Inside a robot joint, eight M4 screws on a 24 mm circle pull a gear's output boss toward an output hub with about 50 kN in all, and this part must make that force hold a roller bearing's inner ring on the hub. The ring's inner face is the datum. The ring has a 30 mm bore with a 0.5 mm chamfer, and its face is 41.6 mm across. The hub fills the bore and ends 0.01 to 0.02 mm below the datum. The boss is 32 mm across; outside it the gear's thin floor stands back by 0.4 mm and flexes, so nothing may touch it. Four 3 mm pins on the same circle, midway between screws, and a 16 mm tube pass through. The part turns in grease, and 900 are needed a year.

The boss overlaps the ring's flat face only from 31 to 32 mm. That is 49 mm², and 50 kN on it would be about 1000 MPa. So I put a disc between, 38 mm across. Inside its 0.3 mm chamfer it bears on the ring out to 37.4 mm, on 344 mm², which brings the mean pressure down to 145 MPa at most.

C45 steel bears that, and at 2.5 mm thick the disc spreads the force from the boss out to the ring. As it is pulled up it grips the ring first, then beds on the hub a hundredth or two lower, so it stays practically flat and so does the boss. At 38 mm it passes under the gear's floor and keeps the 0.4 mm gap. It is turned from bar and drilled: a 16.1 mm bore for the tube, eight holes of 4.3 mm, and four reamed to 3.02 mm that slide on the pins.

The model, in FreeCAD:

```python
"""Large bearing clamp. Holds the roller bearing's inner ring on the output flange, or hub.
The ring's inner face, the datum, lies at z = -35; the disc rises from it to the gear's boss at z = -32.5"""

import math

import FreeCAD as App
import Part
from FreeCAD import Vector

EDGE = 0.5  # lead-in chamfer
FINE = 0.3  # chamfer on thin walls
DOWEL_FIT = 0.02  # a reamed hole under its dowel to grip it, or over to slide on it
RUNNING_GAP = 0.5  # between a front ring and the next link
SEAL = 4  # width of both lip seals
HUB_PIN = (3, 18)  # dowels in the nut ring: they clock flexspline, clamp and output flange, and carry the torque

front = 50
roller_w = 10
seal_d = 38
clamp_t = 2.5
hub_circle = 24
hub_pins = 4
hub_screws = 8
hub_screw = 4
tube_od = 16

# Places along the joint's axis. z = 0 is the side port's axis, the output faces -z, the port +x.
z_nose = -front + RUNNING_GAP
z_roller = z_nose + SEAL + EDGE
z_clamp = z_roller + roller_w


def circle_of(diameter, count, start=None):
    """Evenly spaced (x, y); the first lies half a pitch off +x unless start says otherwise."""
    start = 180 / count if start is None else start
    return [(diameter / 2 * math.cos(a), diameter / 2 * math.sin(a)) for a in (math.radians(start + 360 * k / count) for k in range(count))]


def holes(points, diameter):
    """Cylinders that reach 1 mm past both faces of the disc."""
    return [Part.makeCylinder(diameter / 2, clamp_t + 2, Vector(x, y, z_clamp - 1)) for x, y in points]


hub_hole = hub_screw + 0.3

disc = Part.makeCylinder(seal_d / 2, clamp_t, Vector(0, 0, z_clamp))
disc = disc.cut(Part.makeCylinder((tube_od + 0.1) / 2, clamp_t + 2, Vector(0, 0, z_clamp - 1)))
disc = disc.makeChamfer(FINE, [e for e in disc.Edges if isinstance(e.Curve, Part.Circle)])

disc = disc.cut(holes(circle_of(hub_circle, hub_screws), hub_hole))
disc = disc.cut(holes(circle_of(hub_circle, hub_pins, 0), HUB_PIN[0] + DOWEL_FIT))

result = disc
Part.show(result)
```
